One small piece has to join three things on a 100 W servo that lifts a robot's tool shaft: the motor shaft, a belt pulley and the disc of a holding brake.

Measure from the shaft's end, plus toward the motor, whose face is at +25. The shaft is 8 mm, with two flats 0.5 deep at right angles, from the end to +20.5. The pulley is bought: aluminium, bore 14 H7, 12 wide, and it must sit from +5.2 to +17.2. The brake disc has a 12.1 mm square hole and lies between −4.8 and −1.3. It must be free to slide 1 mm either way. The brake leaves an 18 mm bore round you, from its floor at −8.8 up to +3.2.

Peak torque is 0.95 N m at the pulley; the brake holds 0.32. It runs at up to 60 °C and has to come off the shaft for service. We build 600 a year.

The shaft is too short for pulley and brake side by side, so the pulley goes on the hub itself. I turn the hub from C45: 16 mm across, 23 mm long, with a sleeve for the pulley.

The sleeve is 14 u6. In an H7 bore that is 0.015 to 0.044 mm tight, so the pulley needs no key. Pressing it on closes the hub's bore a little. I therefore make the bore 8 F7, 0.013 to 0.028 mm over size, so it still slips on the shaft.

The bore has a floor that stops on the shaft's end. That sets the height of pulley and disc with no measuring; a 5.5 mm hole below lets air out. Two M3 set screws between square and pulley bear on the shaft's flats.

The lower 5.5 mm is milled to a 12 mm square. The disc is 3.5 mm thick, so the square stands 1 mm beyond it on both sides.

The part in CadQuery (millimetres):

```python
"""Brake hub. z = 0 is the free end of its square, and +z points to the motor; the shaft's end is at z = 5.76.

LIFT_BELT_Z, LIFT_PLATE_Z and BRAKE_Z are heights in the robot, where the shaft's end is at 263.76. BRAKE_DISC counts from BRAKE_Z.
"""

import cadquery as cq

FIT = 0.02  # added to the shaft's 8 mm for the hub's bore: the middle of 8 F7
THICK = 4.76

SHAFT_D, SHAFT = 8, 25
LIFT_BELT_Z = 275
NARROW_BELT = 9
BELT_ROOM = 1
RIM_T = 1
LIFT_PLATE_Z = 284
BRAKE_Z = 267
BRAKE_DISC = (-8, -4.5)
HUB_D, HUB_SQUARE, HUB_FLOAT, HUB_VENT, LIFT_BORE, LIFT_PRESS = 16, 12, 1, 5.5, 14, 0.04  # the square stands HUB_FLOAT beyond the disc on both sides
HUB_BORE = SHAFT_D + FIT
LEAD_IN = 0.3
SET_SCREW_D = 3


def pulley_h(belt_w):
    """Over the flanges of a small pulley."""
    return belt_w + BELT_ROOM + 2 * RIM_T


HUB_Z, HUB_SQUARE_H = BRAKE_Z + BRAKE_DISC[0] - HUB_FLOAT, BRAKE_DISC[1] - BRAKE_DISC[0] + 2 * HUB_FLOAT
HUB_SHOULDER, HUB_H = (LIFT_BELT_Z + s * pulley_h(NARROW_BELT) / 2 - HUB_Z for s in (-1, 1))
HUB_FLOOR = round(LIFT_PLATE_Z + THICK - SHAFT - HUB_Z, 2)
SCREW_Z = (HUB_SQUARE_H + HUB_SHOULDER) / 2

# the turned piece, with a lead-in chamfer on each square outer corner
hub = (
    cq.Workplane("XY")
    .circle(HUB_D / 2)
    .extrude(HUB_SHOULDER)
    .faces(">Z")
    .workplane()
    .circle((LIFT_BORE + LIFT_PRESS) / 2)
    .extrude(HUB_H - HUB_SHOULDER)
    .faces(">Z")
    .workplane()
    .cboreHole(HUB_VENT, HUB_BORE, HUB_H - HUB_FLOOR)
    .edges(">Z")
    .chamfer(LEAD_IN)
    .edges(cq.selectors.RadiusNthSelector(0))
    .chamfer(LEAD_IN)
    .edges(cq.selectors.RadiusNthSelector(-1))
    .chamfer(LEAD_IN)
)

# the square for the brake disc
hub = hub.cut(cq.Workplane("XY").circle(HUB_D).rect(HUB_SQUARE, HUB_SQUARE).extrude(HUB_SQUARE_H))

# tapped holes for set screws, into the bore; threads stand at their major diameter
hub = hub.cut(cq.Workplane("YZ", origin=(0, 0, SCREW_Z)).circle(SET_SCREW_D / 2).extrude(HUB_D / 2))
hub = hub.cut(cq.Workplane("XZ", origin=(0, 0, SCREW_Z)).circle(SET_SCREW_D / 2).extrude(-HUB_D / 2))

result = hub
```
